- Half of a lantern's side tube, split on its upright mid-plane. One design serves both sides: behind on the right, in front on the left.
- Datum: table and lantern axis.
- The other half has flat 0.4 mm flanges reaching 9.2 mm from the tube's centre line, and an ear for the bail that matches this half's.
- The ends enter 15 × 15.6 mm ports: in the tank 39 mm up, and in a chamber 197 mm up with its wall 32.7 mm out.
- Glass guards reach 48 mm out at 120 mm up. The lantern may be 159 mm wide.
- Bail: 3 mm wire eye, 59 mm out and 195 mm up, pulling up 10 N.
- Right only: a 2.5 mm crank, 72 mm up and 2.5 mm behind the mid-plane, turns and slides.
- Left only: a 1 mm plate, 4.6 to 5.6 mm before the mid-plane, is anchored at heights 63.5–69.5 and 94–106 mm. It carries a 30 N downward thumb push that acts 45 mm in front of it.
- 100,000 a year, indoors.

I press this half from 0.4 mm DC01. Shoulders 6 mm deep and a centre rib 7.4 mm deep stiffen the thin sheet. The extra-wide flanges fold round the other half's edges and lap them by 1.2 mm, so the tube closes without a long weld.

The bail's ear is part of the outer flange: a 12 mm round with a 6 mm hole, in which the wire eye swings freely.

Every piece has both the crank's 2.9 mm bearing hole and the slits for the plate, although each side uses only one of them. That keeps one press tool for both sides. The plate's tabs pass through the slits and lie under the shoulders, where they can be welded through the sheet.

Near the top a bead swells the section just outside the chamber. It is larger than the port and sets how far the tube goes in.

The part in CadQuery (millimetres):

```python
"""Seamed tube half, lying as pressed: x runs out from the lantern's axis, y up from the table, and the mid-plane is z = 0, with the shell below it."""

import cadquery as cq
from math import copysign, cos, radians, sin, tan

T = 0.4
TANK_TOP = 48.5
BOSS_TOP = 53
CHAMBER_TOP = 212
FOOT_R = 57
TANK_R = 50.3
COLLAR_R = 22.5
BOSS_R = COLLAR_R - T - 0.1  # the boss on the tank, whose upper face DOME traces as (radius, height, corner radius)
DOME = ((0, BOSS_TOP, 0), (BOSS_R, BOSS_TOP, 3 * T), (BOSS_R, TANK_TOP, 2 * T), (26.5, TANK_TOP, 8), (39, 43, 28), (47.5, 34.5, 1.5), (TANK_R, 33, 2.5), (TANK_R, 20, 0))
TUBE_TOP, TUBE_LOW, TUBE_X, TUBE_LEAN = 197, 39, 49.2, 7.3
TUBE = [(26, TUBE_TOP, 0), (TUBE_X, TUBE_TOP, 16), (TUBE_X + (TUBE_TOP - TUBE_LOW) * tan(radians(TUBE_LEAN)), TUBE_LOW, 26), (18, TUBE_LOW, 0)]
FLANGE, HEM, SHOULDER = 9.2, 1.2, 6
RIBBED = [(1.4, 7.4, 1.5), (2.9, SHOULDER, 1), (6.5, SHOULDER, 2), (7.1, T, 0.6), (FLANGE, T, 0)]
BEADED, BEAD_X = [(1.8, 8.2, 2), (3.3, 6.8, 0.6), (7.2, 6.8, 2.6), (7.8, T, 0.6), (FLANGE, T, 0)], (32.9, 35)  # the bead that bears on the chamber
SECTION, BEAD_SECTION = ([(-x, y, r) for x, y, r in half[::-1]] + half for half in (RIBBED, BEADED))
PORT_LIP = 1
NICKS = (86, 156)
TOP_END = [(15, 210, 0), (31.3, 210, 0), (31.3, TUBE_TOP + 7.4, 0.3), (30.9, TUBE_TOP + 7.4, 0), (30.9, 201.5, 3), (31.7, 199.5, 3), (31.7, 191.5, 1),
           (32.2, 190.5, 1), (32.2, TUBE_TOP - 7.4, 0), (32.7, TUBE_TOP - 7.4, 0.3), (32.7, 184, 0), (15, 184, 0)]
LOW_END = [(15, 50, 0), (25.5, 50, 0), (34, TUBE_LOW + 8, 0.3), (34, TUBE_LOW + 7.4, 0.3), (28.4, TUBE_LOW + 7.4, 0), (38.2, 41.7, 10), (47.9, 32, 0), (51.5, 32, 0.3), (51.5, 25, 0), (15, 25, 0)]
EAR_X, EAR_Z, EAR_R, EAR_HOLE, EAR_BLEND = 59, 195, 6, 6, 2.5
CRANK_Y = 2.5
CRANK_Z = 72
BEARING_X = 58.5
CRANK_HOLE = 2.9
LEG_Y = T - SHOULDER
SLIT_Z, SLIT_W, LIP_X = -5, 1.2, 6.4
CATCH_TABS, TAB_LAP = ((22, 34), (-8.5, -2.5)), 4.4  # heights, from the crank, of two tabs, which pass through slits in the tube and are welded under both its shoulders


def curve(rows, plane="XY"):
    """A line through rows of (x, y, radius), rounded at its corners."""
    points = [cq.Vector(*row[:2]) for row in rows]
    line, start = cq.Workplane(plane).moveTo(*rows[0][:2]), points[0]
    for a, b, c, row in zip(points, points[1:], points[2:] + points[-1:], rows[1:]):
        way = (b - a).normalized()
        reach = row[-1] and row[-1] * tan(way.getAngle(c - b) / 2)
        end = b - way * reach
        if (end - start).Length > 1e-4:
            line = line.lineTo(end.x, end.y)
        start = end
        if reach:
            start = b + (c - b).normalized() * reach
            line = line.tangentArcPoint((start.x, start.y), relative=False)
    return line.wire()


def shifted(rows, d):
    """The rows moved d to their right."""
    ways = [(cq.Vector(*b[:2]) - cq.Vector(*a[:2])).normalized() for a, b in zip(rows, rows[1:])]
    moved = []
    for (x, y, r), u, v in zip(rows, ways[:1] + ways, ways + ways[-1:]):
        mitre = (u + v) * (d / (1 + u.dot(v)))
        moved.append((x + mitre.y, y - mitre.x, r and max(r + d * copysign(1, u.cross(v).z), 0)))
    return moved


def outline(rows, plane="XY"):
    """The closed wire through the rows; the first of them is a sharp corner."""
    return curve([*rows, rows[0]], plane)


def strip(rows, t=T):
    """Section of a sheet that lies to the right of the rows."""
    return rows + shifted(rows, t)[::-1]


def room(rows, inset=0):
    """What a shell round the Y axis encloses, down to the last of its rows."""
    *inner, (r, z, _) = shifted(rows, inset)
    return outline([*inner, (r, z, 0), (0, z, 0)]).revolve(360, (0, 0, 0), (0, 1, 0))


def swept(section, path):
    """A section, drawn as (to the left, up), run along a line in the XY plane."""
    way = path.tangentAt(0)
    plane = cq.Plane(path.startPoint(), cq.Vector(0, 0, 1).cross(way), way)
    return outline(section, plane).sweep(path, transition="transformed")


def tube_x(z):
    """The tube's centre line at a height."""
    return TUBE_X + (TUBE_TOP - z) * tan(radians(TUBE_LEAN))


def slits(reach):
    """Outlines round the catch plate's tabs, out to reach from the tube's centre line."""
    return [[(tube_x(CRANK_Z + z) - x, CRANK_Z + z, 0) for x, z in ((TAB_LAP - 1, low - 0.1), (reach, low - 0.1), (reach, high + 0.1), (TAB_LAP - 1, high + 0.1))] for low, high in CATCH_TABS]


def below(rows):
    return [*rows, (rows[-1][0], -10, 0), (rows[0][0], -10, 0)]


def along_bead(section, inset=0):
    plane = cq.Plane.named("YZ", (BEAD_X[0] + inset, TUBE_TOP, 0))
    return outline(section, plane).extrude(BEAD_X[1] - BEAD_X[0] - 2 * inset)


def tube_hem(section):
    """A section of sheet that runs along both flanges and round the ear, with reliefs."""
    hem = swept(section, curve(shifted(TUBE, -FLANGE)).val())
    hem = hem.union(swept(section, curve(shifted(TUBE, FLANGE)[::-1]).val()))
    hem = hem.cut(cq.Workplane("XY", origin=(EAR_X, EAR_Z, 0)).circle(EAR_R + 1.5).extrude(2, both=True))
    hem = hem.cut(cq.Workplane("XY").pushPoints([(FOOT_R, z) for z in NICKS]).box(FOOT_R, 1.5, 4))
    hem = hem.cut(room(DOME, -PORT_LIP - T))
    hem = hem.cut(cq.Workplane("XZ", origin=(0, CHAMBER_TOP, 0)).circle(BEAD_X[1] + T).extrude(30, both=True))
    rim = [cq.Vector(EAR_X + EAR_R * cos(radians(a)), EAR_Z + EAR_R * sin(radians(a)), 0) for a in (115, 32.5, -50)]
    return hem.union(swept(section, cq.Edge.makeThreePointArc(*rim)))


FOLD = [(-HEM, 2 * T, 0), (1.5 * T, 2 * T, 1.5 * T), (1.5 * T, -T, 1.5 * T), (-0.1, -T, 0)]

half = swept(strip(SECTION), curve(TUBE).val())
half = half.union(along_bead(BEAD_SECTION + shifted(SECTION, T)[::-1]))
half = half.cut(along_bead(below(shifted(BEAD_SECTION, T)), T))

ear = outline(strip(shifted(TUBE, -FLANGE), 1)).extrude(T)
ear = ear.union(cq.Workplane("XY", origin=(EAR_X, EAR_Z, 0)).circle(EAR_R).extrude(T))
ear = ear.cut(outline(strip(shifted(TUBE, 1 - FLANGE), FLANGE)).extrude(T))
# the two corners between the ear and the flange's edge
corners = cq.selectors.NearestToPointSelector((59, 189, T / 2)) + cq.selectors.NearestToPointSelector((53.8, 198, T / 2))
ear = ear.edges("|Z").edges(corners).fillet(EAR_BLEND)
half = half.union(ear)

half = half.mirror("XY")
half = half.union(tube_hem(strip(FOLD)))

# the crank's bearing
half = half.cut(cq.Workplane("YZ", origin=(BEARING_X, CRANK_Z, -CRANK_Y)).circle(CRANK_HOLE / 2).extrude(4, both=True))

for slit, lip in zip(slits(8), slits(LIP_X)):
    half = half.cut(outline(slit).extrude(SLIT_W).translate((0, 0, SLIT_Z)))
    # the corner over each slit is lifted level with the shoulder
    half = half.cut(outline(slit).extrude(SLIT_Z - LEG_Y).translate((0, 0, LEG_Y)))
    half = half.union(outline(lip).extrude(T).translate((0, 0, LEG_Y - T)))

half = half.cut(cq.Workplane("XY", origin=(EAR_X, EAR_Z, 0)).circle(EAR_HOLE / 2).extrude(2, both=True))
for end in (TOP_END, LOW_END):
    half = half.cut(outline(end).extrude(10, both=True))

result = half
```
